Two of these go into every car door handle, so plan for 60,000 a year. Each joins a 4 mm steel rod to a nylon crank and lets the two turn against each other.

Take the crank's face as datum. The crank has a 7.7 mm hole through a 2.7 mm land; behind the land there is free space at least 9.5 mm across. In front of the face 14 mm is free.

The rod's end is bent at a right angle, with an inside radius of up to 4 mm. The short leg points into the hole and the long leg runs parallel to the face. Fitters must be able to join clip, crank and rod by hand, without tools.

In use the rod pulls with 80 N. If the latch jams, a hard pull on the handle can put 770 N on the joint. Temperature: −30 to 80 °C, dry.

Snapping in by hand and then turning for years calls for a springy plastic that slides on nylon: acetal, injection moulded along the arm, with a core pin for the bore.

The 7.4 mm shank turns in the hole with 0.3 mm of play. Its neck is 3.1 mm long, so the 2.7 mm land has 0.4 mm of end play. The barb is an 8.5 × 8 mm oval and catches by 0.4 mm at the two ends of its long axis. A 2.5 mm slit that widens outward, and a wall thinned to about 1 mm opposite, let it close on the way in.

The bore narrows from 4.3 to 4.1 mm inside the barb. Once the rod's short leg is in, the barb can't close again. A bell mouth clears the rod's bend.

The 22.5 mm arm ends in a jaw with a 3.7 mm throat that snaps over the long leg.

The working 80 N is light. The jammed latch is not: I estimate that the joint bears 350 N at best, so it misses the 770 N by at least 420 N. The limit is the hot acetal under the rod's short leg, at about 50 MPa. The rod pulls along the arm, and on that side the slit and the thinned back leave only 2.6 mm of the bore's width: 2.6 × 2.7 × 50 = 350 N. The bell mouth also takes about 1 mm of the depth.

No acetal clip can cure that on a 2.7 mm land, where even the rod's full 4 mm of width would bear only 540 N. With this bore, 770 N needs a land of about 7 mm, of which the bell mouth leaves 6 mm: 2.6 × 6 × 50 = 780 N. The neck would then be 7.4 mm long and the clip 16.9 mm deep from jaw to barb, too deep to go in through the 14 mm that is free in front. The rod would bend, too. Its long leg runs 4.8 mm in front of the face, so it would pull 8.8 mm off the middle of those 6 mm: 770 × 8.8 = 6,800 N·mm, or about 1,080 MPa in a 4 mm rod, far more than common drawn steel bears. So a thicker land alone is no cure, and before the clip is made the lead engineer must choose another kind of joint, one that takes the rod's pull in line.

CAD program (FreeCAD, mm):

```python
"""Rod clip."""

import math

import FreeCAD as App
import Part
from FreeCAD import Vector

PLAY = 0.3
EYE_HOLE = 7.7
EYE_LAND = 2.7
ROD_D, BARB_D, SLIT, ARM_L, ARM_W = 4, 8.5, 2.5, 22.5, 12  # for a 4 mm rod with a right-angle end, bent at an inside radius of up to 4
END_PLAY, BARB_L, ARM_T, ARM_FALL, BELL_R = 0.4, 1.5, 2, 0.3, 3
BARB_W, SLIT_FLARE, BACK_D, BACK_Y = 8, 1, 3.6, -0.9  # the barb is oval, the slit flares, and the wall opposite is thinned to bend
SHANK_D, NECK_L = EYE_HOLE - PLAY, EYE_LAND + END_PLAY
JAW_X, ROD_Z, LIP_T, THROAT = 16.5, -4.8, 1.2, 3.7


def outline(corners, z=0, inset=0):
    """A polygon of (x, y) or (x, y, corner radius) at height z. An inset moves the sides of a convex one inwards."""
    points = [Vector(corner[0], corner[1], z) for corner in corners]
    count = len(points)
    turns = []
    for i, corner in enumerate(corners):
        back = (points[i - 1] - points[i]).normalize()
        ahead = (points[(i + 1) % count] - points[i]).normalize()
        angle = back.getAngle(ahead)
        point = points[i] + (back + ahead) * (inset / math.sin(angle))
        if len(corner) == 3:
            radius = corner[2] - inset
            tangent = radius / math.tan(angle / 2)
            middle = point + (back + ahead).normalize() * (radius / math.sin(angle / 2) - radius)
            turns.append([point + back * tangent, middle, point + ahead * tangent])
        else:
            turns.append([point])

    edges = []
    for i, turn in enumerate(turns):
        if len(turn) == 3:
            edges.append(Part.Arc(*turn).toShape())
        edges.append(Part.LineSegment(turn[-1], turns[(i + 1) % count][0]).toShape())
    return Part.Wire(edges)


def clip_core():
    """The bore for the rod's bent end, tightest inside the barb; the bell mouth that takes the rod's bend; and the slit and thinned back that let the barb close."""
    r, start, end = (ROD_D + PLAY) / 2, -ARM_T - 1, NECK_L + BARB_L
    bore = Part.Face(outline([
        (0, start),
        (r + BELL_R + 0.2, start),
        (r + BELL_R + 0.1, -ARM_T),
        (r, -ARM_T, BELL_R),
        (r - 0.1, end),
        (0, end),
    ]))
    bore.rotate(Vector(0, 0, 0), Vector(1, 0, 0), 90)
    core = bore.revolve(Vector(0, 0, 0), Vector(0, 0, 1), 360)

    # the slit and the back have their own size at the barb's end and widen towards the arm
    growth = (end - start) * math.tan(math.radians(1))
    near, far = SLIT / 2, (SLIT + SLIT_FLARE) / 2
    corners = [(near, 1), (far, ARM_W / 2 + 1.5), (-far, ARM_W / 2 + 1.5), (-near, 1)]
    slit = Part.makeLoft([outline(corners, start, -growth), outline(corners, end)], True, True)
    back = Part.makeCone(
        BACK_D / 2 + growth, BACK_D / 2, end - start, Vector(0, BACK_Y, start), Vector(0, 0, 1)
    )
    return core.fuse(slit).fuse(back).removeSplitter()


half, outside = ARM_W / 2, ROD_Z - ROD_D / 2 - LIP_T

# snaps sideways over the rod
jaw_l = ARM_L - JAW_X
jaw_growth = jaw_l * math.tan(math.radians(0.5))
jaw_place = App.Placement(Vector(JAW_X, 0, 0), App.Rotation(Vector(1, 1, 1), 120))  # x, y, z to y, z, x

corners = [(-half, -1), (-half, -ARM_T - 1.5), (-3, outside, 3), (4, outside, 0.5), (4, -1)]
jaw = Part.makeLoft([outline(corners), outline(corners, jaw_l, jaw_growth)], True, True)
jaw.Placement = jaw_place

corners = [
    (0, ROD_Z + ROD_D / 2 - 0.1),
    (1.3, ROD_Z + ROD_D / 2 - 0.1 - THROAT),
    (6.7, ROD_Z - 2.8),
    (8, -0.1),
]
throat = Part.makeLoft([outline(corners), outline(corners, jaw_l, -jaw_growth)], True, True)
throat.Placement = jaw_place

rod = Part.makeCone(
    ROD_D / 2, ROD_D / 2 + jaw_growth, jaw_l, Vector(JAW_X, 0, ROD_Z), Vector(1, 0, 0)
)
jaw = jaw.cut(throat).cut(rod)

# arm
side = Part.Face(Part.makePolygon([
    Vector(x, -ARM_W, z)
    for x, z in (
        (-half, -0.1),
        (-half, 0.1 - ARM_T),
        (JAW_X, -ARM_T - 0.2),
        (ARM_L, -ARM_T - 0.1),
        (ARM_L, -ARM_FALL),
        (0, 0),
        (-half, -0.1),
    )
])).extrude(Vector(0, 2 * ARM_W, 0))
edge = Part.makePolygon([
    Vector(0, 0.2 - half, 0),
    Vector(JAW_X, -half, 0),
    Vector(ARM_L, 0.1 - half, 0),
    Vector(ARM_L, half - 0.1, 0),
    Vector(JAW_X, half, 0),
    Vector(0, half - 0.2, 0),
])
end_arc = Part.Arc(Vector(0, half - 0.2, 0), Vector(0.2 - half, 0, 0), Vector(0, 0.2 - half, 0))
arm = Part.Face(Part.Wire(edge.Edges + [end_arc.toShape()])).extrude(Vector(0, 0, -ARM_T - 1))
tip_edges = [
    e for e in arm.Edges if e.BoundBox.XMin > ARM_L - 0.1 and e.BoundBox.YLength < 0.1
]
arm = arm.makeFillet(0.6, tip_edges).common(side)

# rib along the arm
rib_y = 1.5 - half
rib = Part.makeLoft(
    [
        Part.makePolygon([
            Vector(x, rib_y - width / 2, -1),
            Vector(x, rib_y + width / 2, -1),
            Vector(x, rib_y + width / 2, -1 - height),
            Vector(x, rib_y - width / 2, -1 - height),
            Vector(x, rib_y - width / 2, -1),
        ])
        for x, width, height in ((3.5, 2.2, 1.2), (JAW_X, 2.6, 2.8))
    ],
    True,
    True,
)

shank = Part.makeCylinder(SHANK_D / 2, NECK_L + 1, Vector(0, 0, -1))

barb = Part.makeLoft(
    [
        Part.Wire([Part.Ellipse(Vector(0, 0, z), length / 2, width / 2).toShape()])
        for z, length, width in (
            (NECK_L, BARB_D, BARB_W),
            (NECK_L + 0.4, BARB_D, BARB_W),
            (NECK_L + BARB_L, SHANK_D - 0.2, SHANK_D - 0.2),
        )
    ],
    True,
    True,
)

result = arm.fuse(jaw).fuse(rib).fuse(shank).fuse(barb).cut(clip_core()).removeSplitter()
Part.show(result)
```
